At each upper corner of the drone's landing gear, a level bar meets a leg, and the airframe is fastened there by hand. One part should serve all four corners, two of which are mirror images: 4,000 a year.

Datum: where the axes of bar and leg cross; x outward along the bar's line, y upward in the plane of both. Both tubes are 30 mm. The bar comes from -x; the leg leaves 71.5° below +x. Each tube ends 20 mm short of the datum and has a 5.5 mm hole at 44 mm, square to the plane.

The airframe's hanger plate, 5 mm thick, has its inner face at x = 16.7. Its 10.6 mm eye is at y = 14, in the plane. The plate stays above y = 4, since the leg crosses its line further down. A 6 mm dowel, 24 mm long, must stand through its notch at the same height, 12.5 mm to one side or the other. The knob screw has a 10 mm shank for 13 mm, a 1.5 mm washer, then M8 to 25 mm. In flight each corner carries 400 N through the knob; in a hard landing the plate presses down on the dowel with 570 N.

Two sockets at an angle with a pad on their corner make a natural casting. I use A356, gravity cast at this volume, round a sand core that leaves the bend hollow: metal pins from both ends could not form the curve between the sockets.

Each socket is bored 30.2 mm inside a 36 mm barrel, which leaves 2.9 mm of wall. Bosses beside the tube holes give the M5 cross bolts a flat seat, 38 mm apart.

The pad is milled at x = 16.4, so it clears the hanger plate by 0.3 mm. Its centre hole is bored 10.1 mm for the first 7 mm and then tapped M8. The knob's plain shank, not its thread, therefore carries the 400 N of flight across the joint.

The dowel stands on opposite sides in the mirrored corners. I ream a 6 mm hole on both sides, and one casting fits all four.

CAD program (CadQuery, mm):

```python
"""Gear elbow."""

import math
import cadquery as cq

PITCH = {8: 1.25}
CLEAR = {5: 5.5}
LEAD_IN = 0.8


def sin(degrees):
    return math.sin(math.radians(degrees))


def cos(degrees):
    return math.cos(math.radians(degrees))


def tan(degrees):
    return math.tan(math.radians(degrees))


CAST_DRAFT = 1.5
FRAME = 175
TRACK = 357
HOOP_D = 30
HOOP_LEAN = 19
LEG_RAKE = 13
TOP_Z = 592
TEE_PLAY = 0.2
ELBOW_R, ELBOW_BEND, ELBOW_HALF, ELBOW_FLOOR, ELBOW_BOLT, ELBOW_MOUTH, ELBOW_EYE, ELBOW_CORE = 18, 25, 19, 20, 44, 56, 14, 22
LATCH_T, EAR_PLAY, KNOB_SHANK, KNOB_PLAIN, KNOB_LEN = 5, 0.3, 10, 13, 25
SEAT_PIN, SEAT_PIN_LEN, SEAT_PIN_OFF = 6, 24, 12.5  # the airframe rests on these pins while its knobs go in
LOCK_WASHER = 1.5
LEG_TOP_V = (TOP_Z - HOOP_D / 2) / cos(HOOP_LEAN)  # up the leaning plane of the legs
TOP_X = TRACK - LEG_TOP_V * sin(HOOP_LEAN)

ELBOW_ANGLE = math.degrees(math.acos(sin(HOOP_LEAN) * cos(LEG_RAKE)))
ELBOW_FACE = FRAME - EAR_PLAY - TOP_X
ELBOW_REACH = ELBOW_BEND * tan(ELBOW_ANGLE / 2)  # from the corner to the ends of the bend
ELBOW_WAYS = (180, -ELBOW_ANGLE)
EAR_BACK = -9
KNOB_SEAT = KNOB_PLAIN - LOCK_WASHER - LATCH_T + 0.5


def elbow_bend(d):
    """The bend between the two sockets."""
    return (
        cq.Workplane("YZ", origin=(-ELBOW_REACH, 0, 0))
        .circle(d / 2)
        .revolve(ELBOW_ANGLE, (-ELBOW_BEND, 0), (-ELBOW_BEND, -1))
    )


def elbow_arm():
    """A socket's outside along +X, with its bolt bosses."""
    boss_end = 13 / 2 - ELBOW_HALF * tan(CAST_DRAFT)
    bosses = (
        cq.Workplane("XZ", origin=(ELBOW_BOLT, 0, 0))
        .polyline([(0, -ELBOW_HALF), (boss_end, -ELBOW_HALF), (13 / 2, 0), (boss_end, ELBOW_HALF), (0, ELBOW_HALF)])
        .close()
        .revolve(360, (0, 0), (0, 1))
    )
    return (
        cq.Workplane("XY")
        .polyline([(ELBOW_REACH, 0), (ELBOW_REACH, ELBOW_R), (ELBOW_MOUTH - 0.3, ELBOW_R),
                   (ELBOW_MOUTH, ELBOW_R - 5), (ELBOW_MOUTH, 0)])
        .close()
        .revolve(360, (0, 0), (1, 0))
        .edges("%CIRCLE").edges(">>X[-2]").fillet(0.8)
        .union(bosses)
    )


def elbow_socket():
    """A socket's inside along +X, with its bolt hole."""
    core, bore = ELBOW_CORE / 2, (HOOP_D + TEE_PLAY) / 2
    bolt = cq.Workplane("XY", origin=(ELBOW_BOLT, 0, 0)).circle(CLEAR[5] / 2).extrude(ELBOW_HALF, both=True)
    return (
        cq.Workplane("XY")
        .polyline([(ELBOW_REACH, 0), (ELBOW_REACH, core), (ELBOW_FLOOR, core), (ELBOW_FLOOR, bore),
                   (ELBOW_MOUTH - LEAD_IN, bore), (ELBOW_MOUTH, bore + LEAD_IN), (ELBOW_MOUTH, 0)])
        .close()
        .revolve(360, (0, 0), (1, 0))
        .union(bolt)
    )


def elbow_ear():
    """The pad on the corner, with draft on its back."""
    top, wing = ELBOW_EYE + 9, SEAT_PIN_OFF + 6.5
    back = EAR_BACK + wing * tan(CAST_DRAFT)
    drafted = (
        cq.Workplane("XZ")
        .polyline([(EAR_BACK, 0), (back, wing), (ELBOW_FACE, wing), (ELBOW_FACE, -wing), (back, -wing)])
        .close()
        .extrude(top + 1, both=True)
    )
    half = [(ELBOW_EYE - 12, 0.1), (ELBOW_EYE - 5.5, wing), (ELBOW_EYE + 5.5, wing), (top, 4)]
    return (
        cq.Workplane("YZ", origin=(EAR_BACK, 0, 0))
        .polyline(half + [(y, -z) for y, z in reversed(half)])
        .close()
        .extrude(ELBOW_FACE - EAR_BACK)
        .edges("|X").edges("<Z or >Z").fillet(5)
        .intersect(drafted)
    )


def make_gear_elbow():
    """A hollow bend that joins a leg to its top bar; the pad on its corner takes the seat pin and the payload screw's plain shank."""
    elbow = elbow_bend(2 * ELBOW_R)
    for angle in ELBOW_WAYS:
        elbow = elbow.union(elbow_arm().rotate((0, 0, 0), (0, 0, 1), angle))
    elbow = elbow.union(elbow_ear()).cut(elbow_bend(ELBOW_CORE))
    for angle in ELBOW_WAYS:
        elbow = elbow.cut(elbow_socket().rotate((0, 0, 0), (0, 0, 1), angle))

    # the knob's seat, thread and tapping drill
    thread_end = KNOB_SEAT + KNOB_LEN - KNOB_PLAIN + 1
    for d, depth in ((KNOB_SHANK + 0.1, KNOB_SEAT), (8, thread_end), (8 - PITCH[8], thread_end + 2.5 * PITCH[8])):
        elbow = elbow.cut(cq.Workplane("YZ", origin=(ELBOW_FACE, ELBOW_EYE, 0)).circle(d / 2).extrude(-depth))

    # the seat pins' holes, with the tools' run-out
    pin_depth = SEAT_PIN_LEN - LATCH_T
    for less, past in ((0, 1), (0.2, 2.5)):
        elbow = elbow.cut(
            cq.Workplane("YZ", origin=(ELBOW_FACE, ELBOW_EYE, 0))
            .pushPoints([(0, SEAT_PIN_OFF), (0, -SEAT_PIN_OFF)])
            .circle((SEAT_PIN - less) / 2)
            .extrude(-(pin_depth + past))
        )
    return elbow


result = make_gear_elbow()
```
